A quadcopter stands on two fibre-laminate skids, each a straight tube 20 mm outside and 400 mm long. The tube ends need something that grips wet rock and vehicle roofs, softens the touchdown and protects the fibre from wear.

Measure from the skid's axis. A metal fitting round the middle 27 mm of the skid reaches 13 mm below the axis and must never touch the ground, so the aircraft should stand with the axis about 16 mm up. From the fitting to each end there is 186 mm of free tube.

In a hard landing one end may take a whole leg's load, 170 N. The aircraft can land turned either way on the slope, and crews replace worn pieces by hand without tools or glue. It lives outdoors in sun, rain and frost. Four per aircraft, 600 a year and spares.

Sun, ozone and frost point to EPDM. It is compression-moulded on a mandrel in a simple two-part mould, which 600 a year and the spares can pay for.

The bore is 19.5 mm on a 20 mm tube, so the rubber is stretched by 2.6% and holds itself. A crew can still work it on and off by hand.

The body is 29 mm outside, which leaves a 4.75 mm wall to cushion and to shield the fibre. Seven rounded ribs at 14 mm pitch bring the outside to 32 mm. The skid's axis then stands 16 mm up, and the metal fitting clears flat ground by 3 mm before the rubber gives. How much of that remains under 170 N has to be measured. Wear comes out of the same 3 mm: with the ribs worn flat only 1.5 mm is left, before the rubber gives, so a sleeve must be turned or replaced by then at the latest.

The ribs run right round, so the sleeve works in any position on the tube and can be turned when one side is worn. At 100 mm it covers the end of the skid, where a sloping touchdown lands first, and leaves the rest of the tube bare to save weight.

CAD program (CadQuery, mm):

```python
"""Skid sleeve."""

import cadquery as cq

SKID_Z = 16
GRIP_L, GRIP_D, GRIP_BORE, GRIP_RIBS, GRIP_PITCH, GRIP_RIB_R = 100, 29, 19.5, 7, 14, 3

first = (GRIP_L - (GRIP_RIBS - 1) * GRIP_PITCH) / 2
ribs = (
    cq.Workplane("XZ")
    .pushPoints([(SKID_Z - GRIP_RIB_R, first + k * GRIP_PITCH) for k in range(GRIP_RIBS)])
    .circle(GRIP_RIB_R)
    .revolve(360, (0, 0, 0), (0, 1, 0))
)
sleeve = (
    cq.Workplane("XY")
    .circle(GRIP_D / 2)
    .circle(GRIP_BORE / 2)
    .extrude(GRIP_L)
    .union(ribs)
)

result = sleeve
```
